This cap closes the aft end of a 48 mm hydrophone tube against 20 bar of sea water. From its end face, the tube is bored 40 mm for 12.5 mm, then threaded M39 × 1.5 to 24 mm. At that face its outside is turned down to 46.4 mm, and a lead-in 1.6 mm long widens the bore to 41.2 mm. The cap carries a wet-mate connector on the axis, with a 7/16-20 UNF stem 12.7 mm long and a 4 mm nut, 15.9 mm across flats, inside. It also carries an M4 relief valve with an 8 mm stem and a head 7.2 mm across and 3.4 mm high, which mustn't stick out. Inside, an electronics frame centres on it with a 22.7 mm pilot, 3 mm long, and is held by two M3 screws 15 mm from the axis, 60° either side of the top. 40 a year.

Outside pressure pushes the cap onto the tube with 2 MPa × 1,257 mm² = 2.5 kN. Its shoulder carries that at about 7 MPa, so plastic will do and the pressure doesn't load the thread. I turn it from acetal, which can't corrode round the steel connector.

The 23 mm spigot has two grooves, 36.8 mm across, for 36.5 × 2 mm O-rings; in the 40 mm bore they are squeezed by a fifth. Behind them comes the thread. A 7.5 mm end wall is tapped for the connector and leaves 5.2 mm of its stem for the nut. The 23 mm cavity clears the nut's corners and centres the frame.

The valve sits in a 7.5 mm pocket milled in the side, with 8.5 mm of wall for its stem. Two 4 mm holes take M3 inserts for the frame. Only about 1.4 mm of wall is left beside them, and 1 mm at the cavity's chamfered rim, so the inserts are sunk in hot and not forced. Two 3 mm spanner holes turn the cap.

The part in build123d (millimetres):

```python
"""Rear cap. x runs forward from its outer end face, so the tube's end face lies at x = 18; z points to the top."""

import math
from build123d import *

LEAD = 0.5  # usual lead-in chamfer
CASE_D = 48
REAR_CAP_L = 18
REAR_END_D, REAR_CONE_D, REAR_CONE_L = 27, 44, 8
SPANNER_D, SPANNER_DEPTH = 3, 3
SEAL_BORE = 40
CAP_THREAD = 39
RELIEF_W = 3
PLUG_L, PLUG_LAND = 23, 11.5  # each cap's spigot, and its sealing part
LAND_D, LAND_EDGE = SEAL_BORE - 0.1, 0.3
SEAL_XS = (3.9, 8.4)
GROOVE_D = 36.8
GROOVE_W = 2.8
BULKHEAD_THREAD = 11.11
REAR_WALL = 7.5
REAR_CAVITY = 23
VALVE_THREAD = 4
VALVE_ROLL, VALVE_POCKET_D, VALVE_SEAT = 270, 7.5, 20  # it lies sunk in the rear cap's port side
CHASSIS_AFT = REAR_CAP_L + PLUG_L
CHASSIS_SCREW_R, CHASSIS_SCREW_ROLLS = 15, (60, -60)
CAP_INSERT_D = 4
CAP_INSERT_HOLE = 7
FROM_BASE = (Align.CENTER, Align.CENTER, Align.MIN)
FROM_TOP = (Align.CENTER, Align.CENTER, Align.MAX)


def radial(x, roll, r):
    """A place on the round of a piece that lies along x, with its z pointing outward."""
    return Rot(roll, 0, 0) * Pos(x, 0, r)


def half_section(*points):
    """The sketch (x, radius) of a piece that is revolved about x."""
    with BuildSketch(mode=Mode.PRIVATE) as section:
        Polygon(*points, align=None)
    return section.sketch


def drill_point(d):
    return d / 2 / math.tan(math.radians(59))


def blind_hole(d, depth, core=None, core_depth=None):
    """What a drill, and a tap after it, take out below z = 0."""
    core, core_depth = core or d, core_depth or depth
    with BuildPart(mode=Mode.PRIVATE) as hole:
        with BuildSketch(Plane.XZ):
            step = [(d / 2, -depth), (core / 2, -depth)] if core < d else []
            Polygon((0, 1), (d / 2, 1), *step, (core / 2, -core_depth), (0, -core_depth - drill_point(core)), align=None)
        revolve(axis=Axis.Z)
    return hole.part


def spigot_profile():
    """(distance from the shoulder, radius) along a cap's spigot: two O-ring grooves, a relief and the thread."""
    land, root, thread = LAND_D / 2, GROOVE_D / 2, CAP_THREAD / 2
    points = [(0, land)]
    for x in SEAL_XS:
        points += [(x - GROOVE_W / 2, land), (x - GROOVE_W / 2, root), (x + GROOVE_W / 2, root), (x + GROOVE_W / 2, land)]
    return points + [(PLUG_LAND - LAND_EDGE, land), (PLUG_LAND, land - LAND_EDGE), (PLUG_LAND, root), (PLUG_LAND + RELIEF_W, root), (PLUG_LAND + RELIEF_W, thread),
                     (PLUG_L - (thread - root), thread), (PLUG_L, root)]


REAR_SPANNER_HOLES = [radial((REAR_CONE_L + REAR_CAP_L) / 2, roll, CASE_D / 2) for roll in (0, 180)]
CHASSIS_HOLES = [radial(CHASSIS_AFT, roll, CHASSIS_SCREW_R) * Rot(0, 90, 0) for roll in CHASSIS_SCREW_ROLLS]
VALVE_PLACE = radial((REAR_CONE_L + REAR_CAP_L) / 2, VALVE_ROLL, VALVE_SEAT)

end, cavity, hole = REAR_CAP_L + PLUG_L, REAR_CAVITY / 2, BULKHEAD_THREAD / 2
with BuildPart() as cap:
    revolve(half_section((0, hole), (0, REAR_END_D / 2), (REAR_CONE_L, REAR_CONE_D / 2), (REAR_CONE_L, CASE_D / 2 - LEAD), (REAR_CONE_L + LEAD, CASE_D / 2),
                         (REAR_CAP_L - LEAD, CASE_D / 2), (REAR_CAP_L, CASE_D / 2 - LEAD), *[(REAR_CAP_L + x, r) for x, r in spigot_profile()],
                         (end, cavity + LEAD), (end - LEAD, cavity), (REAR_WALL, cavity), (REAR_WALL, hole)), Axis.X)
    spanner = blind_hole(SPANNER_D, SPANNER_DEPTH)
    with Locations(REAR_SPANNER_HOLES):
        add(spanner, mode=Mode.SUBTRACT)
    for_insert = blind_hole(CAP_INSERT_D, CAP_INSERT_HOLE)
    with Locations(CHASSIS_HOLES):
        add(for_insert, mode=Mode.SUBTRACT)
    with Locations(VALVE_PLACE):
        Cylinder(VALVE_POCKET_D / 2, CASE_D / 2, align=FROM_BASE, mode=Mode.SUBTRACT)
        Cylinder(VALVE_THREAD / 2, VALVE_SEAT, align=FROM_TOP, mode=Mode.SUBTRACT)

result = cap.part
```
